A pair of these links forms the upper arm of a small desktop robot, one on each side. One link is driven at its lower end and the other at its upper end; the remaining ends run free. Datum is the driven axis, x along the link. There, a nylon motor lever passes its hub through the link: 6.95 mm in diameter, 3 mm long. The lever's arm lies on the outer face along x and takes one 2 mm tapping screw at x = 11.4 mm. At x = 60 mm an M3 screw is clamped in the link by head and nut, and turns in the neighbouring box. The motor stalls at 0.18 N m, which puts 3 N across the free end. The link's mass loads the shoulder motor, so keep it to about 5 g. Production is 4,000 links a year.

One flat shape serves both sides, since a plate without a countersink or step can be turned over and end for end. I laser-cut it from 3 mm acrylic; the hub is 3 mm long, so it ends flush.

The width is 15 mm. Beside the 7 mm hub bore, 4 mm remains on each side, and even the full stall torque there, 180 N mm over (15³ - 7³) x 3/(6 x 15) = 101 mm³, would make only 1.8 MPa. At 72.2 x 15 x 3 mm the link weighs just under 4 g.

The hub bore is reamed for a push fit, because it centres the joint. The round hub carries no torque by itself, so the tapping screw does: 0.18/0.0114 = 16 N. Its pilot is drilled at 1.7 mm to spare the brittle sheet. At the free end, a 3.3 mm clearance hole takes the clamped screw. The ends reach 7.2 and 5 mm past the axes, leaving over 3 mm around each hole.

The part in build123d (millimetres):

```python
"""Link."""

from build123d import *

SHEET = 3
M3_HOLE = 3.3
PILOT_D = 1.7  # for the 2 mm tapping screws: 0.85 d, as acrylic is brittle
HUB_BORE = 7
HORN_HOLES = [5.1 + 2.1 * k for k in range(5)]
LINK_SCREW_R = HORN_HOLES[3]
LINK_PITCH, LINK_W, LINK_R = 60, 15, 3
LINK_HORN_END, LINK_IDLE_END = 7.2, 5

with BuildPart() as link:
    with BuildSketch():
        with Locations((-LINK_HORN_END, 0)):
            RectangleRounded(LINK_HORN_END + LINK_PITCH + LINK_IDLE_END, LINK_W, LINK_R, align=(Align.MIN, Align.CENTER))
        Circle(HUB_BORE / 2, mode=Mode.SUBTRACT)
        with Locations((LINK_SCREW_R, 0)):
            Circle(PILOT_D / 2, mode=Mode.SUBTRACT)
        with Locations((LINK_PITCH, 0)):
            Circle(M3_HOLE / 2, mode=Mode.SUBTRACT)
    extrude(amount=SHEET)

result = link.part
```
